Background: this is the stiff core of an upholstered calf pad on a wheelchair legrest. Foam is glued to its face, and a cloth cover is pulled round and stapled to its back.

Positions are from the pad's centre.

- It lies in a plastic tray whose rim is 149 × 241 mm inside, with bowed ends. The 1 mm cloth passes between the two.
- It is held by two M5 tee nuts, 45 mm outboard and 44 mm apart, pressed in from the face. Their barrels are 6.5 mm across and 6.8 mm long, and must reach through.
- Staples have 6 mm legs and go through the cloth; they must hold, and must not come out under the foam.
- A steel plate 31 × 64 mm, centred on the tee nuts, supports it.
- Load: 200 N at the centre.
- Annual quantity: 20,000.

The board must take staples and the prongs of tee nuts, which plywood does without any inserts or pilot holes.

At 6 mm thick it suits all its fixings. The tee nuts' barrels come through by 0.8 mm. A staple enters about 4.4 mm after the cloth and leaves over 1.5 mm of wood under the foam.

It is also strong and stiff enough. The load acts about 30 mm beyond the supporting plate's edge, a moment of 5.9 Nm. If only the 64 mm over the plate carried it, the wood would see 15 MPa. Birch plywood bears about 29 MPa even across its face grain. With its modulus of about 4,800 MPa that way, the same 64 mm would bend about 0.3 mm at the load.

The outline is 146.4 × 238.4 mm with bowed ends, which leaves 0.3 mm beyond the cloth on each side at the rim. The two holes are 6.5 mm, a close fit on the barrels. Everything is a through cut, so a router makes it from sheet in one setting.

The part in OpenSCAD (millimetres):

```openscad
// Pad board.

$fn = 96;

CLAMP_T = 3;
CLAMP_BORE = 22.7;
PAD_SLEEVE_LENGTH = 59;
PAD_PLATE_W = 45;
PAD_SCREWS = 44;
PAD_X = 96;
PAD_W = 154;
PAD_LENGTH = 246;
PAD_ARC = 92;
PAD_CORNER = 14;
RIM_T = 2.5;
BOARD_Z = 4;
BOARD_T = 6;
TEE_HOLE = 6.5;
COVER_T = 1;
CLAMP_R = CLAMP_BORE / 2 + CLAMP_T;
PAD_PLATE_X = CLAMP_R + PAD_SLEEVE_LENGTH - PAD_PLATE_W / 2;
PAD_HOLES = [for (side = [-1, 1]) [PAD_PLATE_X - PAD_X, side * PAD_SCREWS / 2]];
BOARD_INSET = RIM_T + COVER_T + 0.3;
eps = 0.01;

module pad_outline(inset) {
    radius = PAD_ARC - inset;
    arc_y = PAD_LENGTH / 2 - PAD_ARC;
    intersection() {
        square([PAD_W - 2 * inset, PAD_LENGTH], center = true);
        hull()
            for (side = [-1, 1])
                translate([0, side * arc_y])
                    circle(r = radius, $fn = 360);
    }
}

module board() {
    corner = PAD_CORNER - BOARD_INSET;
    difference() {
        translate([0, 0, BOARD_Z])
            linear_extrude(BOARD_T)
                offset(r = corner)
                    offset(delta = -corner)
                        pad_outline(BOARD_INSET);
        for (p = PAD_HOLES)
            translate([p[0], p[1], BOARD_Z - eps])
                cylinder(d = TEE_HOLE, h = BOARD_T + 2 * eps);
    }
}

board();
```
